One of two upright plates that carry a toy excavator's boom. Datum: the swing axis, at the turntable's top face. The arm reaches forwards.

- Boom pivot: a 4 mm bush, 103.5 mm up on the axis. The boom turns on it.
- Foot of the boom's cylinder: a 4 mm bush, 51.5 mm up and 2 mm forward.
- Below: a turntable and a disc, each 3 mm thick and touching, with mortises of 7.25 x 3.25 mm centred on the axis. The plate must also reach 4 mm below the disc, as a swing stop.
- Two level cross ties, 3 mm thick, centred 1.5 and 38 mm up. They slide in from behind until their slots end 3.5 mm behind the axis.
- Load: 0.8 N m forward bending when the bucket jams, shared by both plates.
- Needed: 5,000 a year.

This is a flat upright with two accurate holes, so it is laser-cut from 3 mm plywood, which also fits the mortises.

The outline tapers from 19 mm at the foot to 12 mm at the top, where a round end leaves 3.9 mm of wood about the 4.2 mm bore. The wide foot gives the plate a stance on the turntable, at the back by way of the lower tie.

A tenon 7 mm wide and 10 mm long passes the turntable and disc (3 + 3 mm) and leaves 4 mm as the swing stop. It is the weakest section: if it took its 400 N mm alone, without help from the shoulders, the stress would be 400 / (3 x 7² / 6) = 16 MPa, which plywood bears.

Two notches 3.25 mm high run from 3.5 mm behind the axis to the back edge, so the ties slide in from behind. At the upper one 11.7 mm of width remains, stressed to about 6 MPa.

The part in OpenSCAD (millimetres):

```openscad
// Post side.

$fn = 96;

T = 3; // birch plywood
FIT = 0.25; // play of a mortise, for wood glue
CUT = 0.1; // how far a cut edge may stray
SLOT = T + FIT;
BUSH_D = 4;
BORE = BUSH_D + 2 * CUT; // where plywood turns on a bush
POST_H = 103.5;
POST_FOOT = 19;
POST_TOP = 12;
POST_TENON = 7;
POST_TENON_L = 10; // reaches into a window of the base, whose ends stop the swing
POST_PIN = [-2, 51.5]; // foot of the boom cylinder
TIE_LAP = POST_TENON / 2;
TIE_HEIGHTS = [T / 2, 38];

module side() {
    polygon([
        [-POST_TOP / 2, POST_H],
        [-POST_FOOT / 2, 0],
        [POST_FOOT / 2, 0],
        [POST_TOP / 2, POST_H]
    ]);
    translate([0, POST_H])
        circle(d = POST_TOP);
}

module tenon() {
    translate([-POST_TENON / 2, -POST_TENON_L])
        square([POST_TENON, POST_TENON_L]);
}

module ties() {
    for (height = TIE_HEIGHTS)
        translate([TIE_LAP, height - SLOT / 2])
            square([POST_FOOT, SLOT]);
}

module bores() {
    for (p = [[0, POST_H], POST_PIN])
        translate(p)
            circle(d = BORE);
}

linear_extrude(height = T, center = true)
    difference() {
        union() {
            side();
            tenon();
        }
        ties();
        bores();
    }
```
